Spirit levels on a theodolite are set true by nuts on M3 x 0.5 studs, ten in each instrument, so 400 a year. Eight work in pairs above and below a 2.5 mm thick eye; the two studs of a level are 77 mm apart, and the level's end flange stands 5.5 mm from the stud's axis. The other two sit inside a tube of 15 mm bore, bear on its curved wall, and hold against springs of 70 N. They are reached only through the tube's open end. All are turned by a tommy bar just under 1.2 mm thick, in small steps, and must stay put afterwards.

The same nut has to work in the open and inside a tube, so it is round, with holes in its rim for the bar; a spanner could not reach it in there.

It is 8 mm across and 3.2 mm thick. That clears the level's flange by 1.5 mm, and leaves room above it in the 15 mm bore. Both edges are bevelled by 0.3 mm, and inside the tube the bevelled rim rests on the curved wall.

Six holes, 1.2 mm across and 1.3 mm deep, give a new grip every 60 degrees. A sixth of a turn moves the level's end along its stud by 0.083 mm, or just under 4 minutes of tilt over 77 mm, and the bar can stop anywhere between. The holes end 1.2 mm short of the thread.

The nut is turned from C360 brass, drilled and lacquered. Its thread runs the full 3.2 mm, over six turns, ample for 70 N.

CAD program (OpenSCAD, mm):

```openscad
// Capstan nut.

$fn = 96;

CAPSTAN_T = 3.2;
TOMMY_D = 1.2;
TOMMY_DEPTH = 1.3;
NUT_R = 4;
BORE_D = 3;
CHAMFER = 0.3;
eps = 0.01;

module nut_body() {
    rotate_extrude()
        polygon([
            [BORE_D / 2, 0],
            [NUT_R - CHAMFER, 0],
            [NUT_R, CHAMFER],
            [NUT_R, CAPSTAN_T - CHAMFER],
            [NUT_R - CHAMFER, CAPSTAN_T],
            [BORE_D / 2, CAPSTAN_T]
        ]);
}

module tommy_hole() {
    translate([NUT_R - TOMMY_DEPTH, 0, CAPSTAN_T / 2])
        rotate([0, 90, 0])
            cylinder(d = TOMMY_D, h = TOMMY_DEPTH + eps);
}

difference() {
    nut_body();
    for (a = [30 : 60 : 330])
        rotate([0, 0, a]) tommy_hole();
}
```
